A robot's left battery compartment sits between its front and rear tyres and needs an outer wall with two ends. Take the body's centre line and the floor's underside as datum. The tyres have a radius of 154 mm, with axles 276 mm fore and aft at height 4. The ends meet the body's flat side at 160 mm from the centre line. Inside stands a battery tray 189 mm long and 170 wide, centred 185 mm out, with its foot at height 16. The deck on top, at height 272, carries load rails whose end screws lie 123 mm fore and aft. Three M12 cable glands go through the front end, 190, 215 and 240 mm out at height 233. Mudguards need M5 fixings in both ends, 184 and 252 mm out at height 171, and in the outer face, 84 mm fore and aft at height 11. It faces rain and thrown gravel.

The tyres limit this compartment low down and the rails set its length at the top. A vertical end wall could stand no further out than 122 mm before the tyre touches it, and the rail screws are at 123. So both ends lean outward by 10 degrees. Half the length grows from 102 mm at the floor to 150 at the deck, and the tyre still passes 17 mm away.

The shell is one 3 mm sheet of 5052, laser-cut and bent at two leaning lines on a 4 mm radius, then welded in and powder-coated. The outer face lies 276 mm out, 3 mm of air beyond the battery tray, and the ends run 116 mm in to the body's side. At the tray's foot about 7 mm remains at each end.

Three holes of 12.4 mm take the glands, above the tyre's top. Six of 6.4 mm take closed press-in nuts, so unused mudguard fixings do not leak.

The part in FreeCAD (millimetres):

```python
"""Left shell, drawn lying on its outer face: that is z = 0, and the ends rise along +z, into the robot.
x points to the front; y is the height over the ground, 150 more than over the floor's underside.
The places listed below are the robot's: x to the rear, y to the right, z up from the ground."""

import math
import FreeCAD as App
import Part
from FreeCAD import Vector

SHEET, PLATE, BEND_R = 3, 6, 4
CORNER_R = BEND_R + SHEET
FLOOR_Z, DECK_Z = 150, 428
CEILING_Z = DECK_Z - PLATE
WAIST_Y, SIDE_Y = 160, 276
SIDE_FOOT, SLOPE = 102, 10  # a side compartment's half length at the floor; the lean of its end walls
GUARD_SLOPE = [(184, 321), (252, 321)]  # y, z
GUARD_FACE = (84, 161)  # x, z
CLINCH_HOLE = {4: 5.4, 5: 6.4, 6: 8.7}
GLAND_PLAY = 0.4
ENCODER_GLANDS, SPARE_M12 = [(190, 383), (215, 383)], (240, 383)  # y, z on the front left slope
SIDES = (-1, 1)


def polar(r, degrees):
    return r * math.cos(math.radians(degrees)), r * math.sin(math.radians(degrees))


def side_half(z):
    """Half the length of a side compartment at that height."""
    return SIDE_FOOT + (z - FLOOR_Z) * math.tan(math.radians(SLOPE))


def on_face(x, z):
    """On the shell's outer face, looking out: the point and the direction, as the shell lies."""
    return Vector(-x, z, 0), Vector(0, 0, -1)


def on_slope(sx, y, z):
    """On the leaning wall of a side compartment, looking out: the point and the direction, as the shell lies."""
    out, down = polar(1, -SLOPE)
    return Vector(-sx * side_half(z), z, SIDE_Y - y), Vector(-sx * out, down, 0)


GUARD_SCREWS = [place for sx in SIDES for place in (
    *(on_slope(sx, y, z) for y, z in GUARD_SLOPE),
    on_face(sx * GUARD_FACE[0], GUARD_FACE[1]))]
M12_GLANDS = [on_slope(-1, *at) for at in ENCODER_GLANDS]
M12_SPARES = [on_slope(-1, *SPARE_M12)]
WALL_HOLES = [
    *((place, CLINCH_HOLE[5]) for place in GUARD_SCREWS),
    *((place, 12 + GLAND_PLAY) for place in M12_GLANDS + M12_SPARES)]


def fold(a, b, outline, t=SHEET, r=BEND_R):
    """A square bend along the edge a to b of a sheet on z = 0, and its flange: corners as (along the edge, height)."""
    way = (b - a).normalize()
    out = Vector(way.y, -way.x, 0)
    up = Vector(0, 0, 1)

    def arc_points(radius):
        return [a + out * (radius * math.sin(angle)) + up * (r + t - radius * math.cos(angle))
                for angle in (0, math.pi / 4, math.pi / 2)]

    outer, inner = arc_points(r + t), arc_points(r)
    profile = Part.Wire([
        Part.Arc(*outer).toShape(),
        Part.makeLine(outer[2], inner[2]),
        Part.Arc(*reversed(inner)).toShape(),
        Part.makeLine(inner[0], outer[0])])
    bend = Part.Face(profile).extrude(b - a)

    corners = [a + out * (r + t) + way * along + up * height for along, height in outline]
    flange = Part.Face(Part.makePolygon(corners + corners[:1])).extrude(out * -t)
    return bend.fuse(flange)


def shell_bend():
    """The shell's right-hand bend: the foot and top of its edge, and its flange."""
    height = CEILING_Z - FLOOR_Z
    cos, tan = math.cos(math.radians(SLOPE)), math.tan(math.radians(SLOPE))
    a, b = (Vector(side_half(z) - CORNER_R / cos, z, 0) for z in (FLOOR_Z, CEILING_Z))
    top, deep = height / cos + BEND_R * tan, SIDE_Y - WAIST_Y
    return a, b, [(0, CORNER_R), (top, CORNER_R), (top, deep), (0, deep)]


a, b, outline = shell_bend()
flange = fold(a, b, outline)
sheet = Part.makePolygon([a, b, Vector(-b.x, b.y, 0), Vector(-a.x, a.y, 0), a])
wall = Part.Face(sheet).extrude(Vector(0, 0, SHEET))
wall = wall.multiFuse([flange, flange.mirror(Vector(0, 0, 0), Vector(1, 0, 0))]).removeSplitter()
for (spot, way), d in WALL_HOLES:
    wall = wall.cut(Part.makeCylinder(d / 2, 3 * SHEET, spot - way * (1.5 * SHEET), way))

result = wall
Part.show(result)
```
